The tool holder of an arm prosthesis has a ball joint, clamped by one M6 hexagon screw. The wearer must tighten it with the fingers of one hand and no key. Design the grip that turns the screw.

- Screw head: 10 mm across flats, 4 mm high.
- Under the head lie disc springs, 12.5 mm across. Only the steel head may press on them.
- The housing's flat face is 1.6 mm below the head's underside.
- The side of the holder lies 8.9 mm above the head's underside. The grip may stand at most 1 mm over it, or it will catch on clothing.
- 20 mm is free all round the screw's axis.
- Torque: 1 N m, in either direction, with wet hands.
- One for each holder, 100 a year.

One N m is too much for a small round knob in wet fingers, so I give it two wings, reaching 12 and 16.5 mm from the axis. Pushed at their ends they need 1 / 0.0285 = 35 N each. The longer wing sweeps well inside the free 20 mm.

The knob is 8.6 mm high and starts 0.3 mm above the head's underside. The steel head alone therefore presses on the disc springs, and the top ends level with the holder's side.

A hexagon pocket, 10.2 mm across flats and 3.7 mm deep, takes the head. The flats carry the torque, and epoxy fills the 0.1 mm gap on each side and keeps the knob on. More than 4 mm of nylon remains above the head.

Small grooves along the longer wing's edges help wet fingers, and the top edge is chamfered. Printed in PA12, it needs no mould. A ring and a dot mark its top.

CAD program (build123d, mm):

```python
"""Screw knob. z runs up from its underside, which lies 0.3 above the underside of the screw's head.

FORK_HALF (the holder's side), BOSS_TOP (the housing's flat face) and HEAD_Z (the head's underside) are heights above the holder's middle plane.
"""

import math
from functools import cache
from build123d import *

GROOVE_W = 1
FORK_HALF = 35
BOSS_TOP = 24.5
KNOB_WINGS = (12, 16.5)
KNOB_W, KNOB_TIP = 14.5, 5
KNOB_RING_D, KNOB_DIMPLE_D, KNOB_MARK_DEPTH = 9.6, 2, 0.6
KNOB_GAP = 1.6  # from the boss to the screw's head
KNOB_LIFT = 0.3  # so that the steel head bears on the disc springs
NUT_AF = 10
HEAD_T = 4
HEX_POCKET = NUT_AF + 0.2  # filled with epoxy


def outline(corners, radius=0.0):
    """A face from its corners: (x, y), rounded by `radius`, or (x, y, its own radius)."""
    if sum(a[0] * b[1] - a[1] * b[0] for a, b in zip(corners, [*corners[1:], corners[0]])) < 0:
        corners = corners[::-1]
    points = [Vector(c[0], c[1]) for c in corners]
    turns = []
    for k, (corner, p) in enumerate(zip(corners, points)):
        r = corner[2] if len(corner) > 2 else radius
        u, v = (points[k - 1] - p).normalized(), (points[(k + 1) % len(points)] - p).normalized()
        half = math.acos(u.dot(v)) / 2
        turns.append((p + u * r / math.tan(half), p + (u + v).normalized() * (r / math.sin(half) - r), p + v * r / math.tan(half)) if r else (p,))
    edges = []
    for turn, following in zip(turns, turns[1:] + turns[:1]):
        edges += [Edge.make_three_point_arc(*turn)] if len(turn) > 1 else []
        edges.append(Edge.make_line(turn[-1], following[0]))
    return Face(Wire(edges))


def level(z):
    return Plane.XY.offset(z)


HEAD_Z = BOSS_TOP + KNOB_GAP


def wing_knob(height):
    short, long = KNOB_WINGS
    wide, tip = KNOB_W / 2 + 0.6, KNOB_TIP / 2
    with BuildPart() as knob:
        extrude(outline([(0, -wide, 6), (long, -tip), (long, tip), (0, wide, 6), (-short, tip), (-short, -tip)], 1.5), height)
        chamfer(knob.faces().sort_by(Axis.Z)[-1].edges(), 0.6)
        with Locations([(x, side * (wide + 0.2 - (wide - tip) * x / long)) for x in (8.5, 10.5, 12.5, 14.5) for side in (1, -1)]):
            Hole(0.6)  # finger grooves
    return knob.part


@cache
def make_screw_knob():
    height = FORK_HALF - HEAD_Z - KNOB_LIFT
    blank = wing_knob(height)
    with BuildPart() as knob:
        add(blank)
        with BuildSketch():
            RegularPolygon(HEX_POCKET / 2, 6, major_radius=False)
        extrude(amount=HEAD_T - KNOB_LIFT, mode=Mode.SUBTRACT)
        with BuildSketch(level(height)):
            Circle(KNOB_RING_D / 2)
            Circle(KNOB_RING_D / 2 - GROOVE_W, mode=Mode.SUBTRACT)
            Circle(KNOB_DIMPLE_D / 2)
        extrude(amount=-KNOB_MARK_DEPTH, mode=Mode.SUBTRACT)
    return knob.part


result = make_screw_knob()
```
